The operator opens this lid each time wire is threaded, so it must come off with one hand and without tools. Behind it are feed rolls at welding voltage.

Datum: elbow axis at the centre plane; x rearward, y right, z up, mm.

- The feeder's case is open to the left, with its edge at y = −76.7. Outside, it spans x = 163.8 to 360.2 and rises to z = 268.2; its floor lies at z = 119.
- A post of glass-filled nylon with an M5 thread stands on the live wire drive and insulates the lid from it. It ends at x = 262, y = −78.5, z = 164.
- A clear pane, 138 × 64, is to be fixed behind the lid, centred at x = 262, z = 203.
- On the rear wall a wire coupling, 26 across, sits at y = 0, z = 210. On the front wall a torch socket, 44 across, sits at the same y and z.

It bears only knocks and spatter. Quantity is 600 a year.

One knob on the M5 post holds the lid, and flanges round the case do the locating. The lid hooks over the top, rear and front of the case with 1 mm of play, so the operator hangs it on and turns the knob. With 0.3 mm, lids would jam: paint on lid and case takes about 0.15 mm, and a bend only 0.5° out moves the edge of an 89 mm flange by 0.8 mm, together 0.95 mm. The knob's hole is 7 mm, which leaves 1 mm all round the M5 stud, so that it still finds the post when the lid hangs 1 mm low; a 5.5 mm hole would leave only 0.25 mm.

The top flange is 89 mm deep and covers the case's seam well against falling spatter. The rear flange is as deep, but is cut away below z = 228 from y = −50 on. That clears the top of the coupling by 5 mm, and by 4 mm while the lid is drawn off, resting on the case. The front flange is only 24 mm deep and stays clear of the torch socket.

It is 1.52 mm steel, laser cut with three bends, stiff enough for a cover that takes knocks. The lower edge has no flange and ends 3 mm above the floor. The window opening is 128 × 54 mm, which leaves the pane a 5 mm lap all round. The lid is powder coated.

The model, in CadQuery:

```python
"""Feeder lid."""

import math
import cadquery as cq

THIN = 1.52
CORNER_GAP = 0.2

# front, rear and top leave 1 mm of play round the case, for paint and bends
LID_FRONT = 161.3
LID_REAR = 362.7
LID_Y = -80
LID_LOW = 122
LID_TOP = 270.7
LID_REACH = 89
FRONT_REACH = 24
WINDOW = (128, 54)
WINDOW_Z = 203
KNOB_Z = 164
KNOB_HOLE = 7  # lets the M5 stud find its post in spite of the lid's play
FEEDER_X = (LID_FRONT + LID_REAR) / 2

BEND = 2 * THIN  # outer radius of the bends; the inner one is THIN
OUTER = BEND * (1 - math.sqrt(0.5))  # middle of the outer arc, from the outer faces
INNER = BEND - THIN * math.sqrt(0.5)  # middle of the inner arc, from the outer faces
RELIEF = THIN + CORNER_GAP

# the face of the lid with its front and rear bends
lid = (
    cq.Workplane("XY", origin=(0, 0, LID_LOW))
    .moveTo(LID_FRONT, LID_Y + BEND)
    .threePointArc((LID_FRONT + OUTER, LID_Y + OUTER), (LID_FRONT + BEND, LID_Y))
    .lineTo(LID_REAR - BEND, LID_Y)
    .threePointArc((LID_REAR - OUTER, LID_Y + OUTER), (LID_REAR, LID_Y + BEND))
    .lineTo(LID_REAR - THIN, LID_Y + BEND)
    .threePointArc((LID_REAR - INNER, LID_Y + INNER), (LID_REAR - BEND, LID_Y + THIN))
    .lineTo(LID_FRONT + BEND, LID_Y + THIN)
    .threePointArc((LID_FRONT + INNER, LID_Y + INNER), (LID_FRONT + THIN, LID_Y + BEND))
    .close()
    .extrude(LID_TOP - BEND - LID_LOW)
)

top_bend = (
    cq.Workplane("YZ", origin=(LID_FRONT + BEND, 0, 0))
    .moveTo(LID_Y, LID_TOP - BEND)
    .threePointArc((LID_Y + OUTER, LID_TOP - OUTER), (LID_Y + BEND, LID_TOP))
    .lineTo(LID_Y + BEND, LID_TOP - THIN)
    .threePointArc((LID_Y + INNER, LID_TOP - INNER), (LID_Y + THIN, LID_TOP - BEND))
    .close()
    .extrude(LID_REAR - LID_FRONT - 2 * BEND)
)

# flanges
top = (
    cq.Workplane("XY")
    .box(LID_REAR - LID_FRONT - 2 * RELIEF, LID_REACH - BEND, THIN, centered=False)
    .edges("|Z and >Y")
    .fillet(2)
    .translate((LID_FRONT + RELIEF, LID_Y + BEND, LID_TOP - THIN))
)
rear = (
    cq.Workplane("XY")
    .box(THIN, LID_REACH - BEND, LID_TOP - RELIEF - LID_LOW, centered=False)
    .edges("|X and >Y")
    .fillet(2)
    .translate((LID_REAR - THIN, LID_Y + BEND, LID_LOW))
)
front = (
    cq.Workplane("XY")
    .box(THIN, FRONT_REACH - BEND, LID_TOP - RELIEF - LID_LOW, centered=False)
    .edges("|X and >Y")
    .fillet(2)
    .translate((LID_FRONT, LID_Y + BEND, LID_LOW))
)
lid = lid.union(top_bend).union(top).union(rear).union(front)

# clears the wire coupling
coupling = (
    cq.Workplane("XY")
    .box(THIN, 110, 128, centered=False)
    .edges("|X and <Y and >Z")
    .fillet(22)
    .translate((LID_REAR - THIN, -50, 100))
)
window = (
    cq.Workplane("XY")
    .box(WINDOW[0], THIN, WINDOW[1])
    .edges("|Y")
    .fillet(10)
    .translate((FEEDER_X, LID_Y + THIN / 2, WINDOW_Z))
)
knob = (
    cq.Workplane("XZ", origin=(FEEDER_X, LID_Y, KNOB_Z))
    .circle(KNOB_HOLE / 2)
    .extrude(-THIN)
)

result = lid.cut(coupling).cut(window).cut(knob)
```
